- Three of these form the lower section of a slim fixed sensor mast; 15 a year.
- Foot: the 4 mm plastic roof of a box, with 4.5 mm holes. Datum: the roof's upper face.
- Top: an upper rod, 9 mm in diameter, starts 86 mm above the datum on the same axis. It has an M4 thread in its end.
- The three rods stand at the corners of a triangle with sides of about 28 mm.
- They carry some 0.15 kg of upper rods, sensors and lamp, plus the odd knock.
- A thin lead is tied to one of them.
- Indoors and outdoors, dusty, sometimes damp.

Three rods in a triangle share a small load, so each can be plain round bar. I saw 7 mm 6061 to 86 mm and tap both ends M4; there is nothing to turn or weld, and aluminium doesn't rust.

The thread sets the diameter: 7 mm leaves 1.5 mm of wall outside an M4. Each thread is 9 mm deep. At the foot an M4 x 12 screw passes the 4 mm roof and goes 8 mm in. At the top half of a 16 mm stud does the same, with the other half in the upper rod, so the sections meet face to face and no coupling shows outside.

Both ends are alike, so the rod can't be fitted upside down. The smooth outside suits a cable tie.

The part in build123d (millimetres):

```python
"""Mast rod."""

import math
from build123d import *

PITCH = {3: 0.5, 4: 0.7, 5: 0.8, 6: 1.0, 8: 1.0, 12: 1.0}
ROD_D = 7
ROD_L = 86
UP = (Align.CENTER, Align.CENTER, Align.MIN)
POINT = math.tan(math.radians(31))  # a 118 degree drill's point, per mm of radius


def drilled(d, points, depth, along=(0, 0, -1), **more):
    return [dict(at=list(p), along=list(along), d=d, depth=depth, **more) for p in points]


def tapped(m, points, depth, along=(0, 0, -1), through=True):
    thread = depth + 2 * PITCH[m] + 0.2 if through else depth
    return drilled(round(m - PITCH[m], 1), points, round(thread + 1.5 * PITCH[m] + 0.5, 1), along, tap=m, tap_depth=round(thread, 1), pitch=PITCH[m])


def drill(holes):
    """Drilled, reamed, tapped and countersunk holes; threads stand at their major diameter."""
    tools = []
    for hole in holes:
        r, depth = hole.get("ream", hole["d"]) / 2, hole["depth"]
        wall = [(r, 0)]
        if "tap" in hole:
            wall = [(hole["tap"] / 2, 0), (hole["tap"] / 2, hole["tap_depth"]), (r, hole["tap_depth"])]
        if "countersink" in hole:
            wall = [(hole["countersink"] / 2, 0), (r, hole["countersink"] / 2 - r)]
        outline = [(0, -0.5), (wall[0][0], -0.5), *wall, (r, depth), (0, depth + r * POINT)]
        tool = Solid.revolve(Face(Wire.make_polygon([(x, 0, z) for x, z in outline])), 360, Axis.Z)
        tools.append(Plane(hole["at"], z_dir=hole["along"]) * tool)
    add(tools, mode=Mode.SUBTRACT)


def tapped_ends(length):
    return tapped(4, [(0, 0, length)], 9, through=False) + tapped(4, [(0, 0, 0)], 9, (0, 0, 1), False)


d = ROD_D
length = ROD_L

with BuildPart() as bar:
    Cylinder(d / 2, length, align=UP)
    drill(tapped_ends(length))

result = bar.part
```
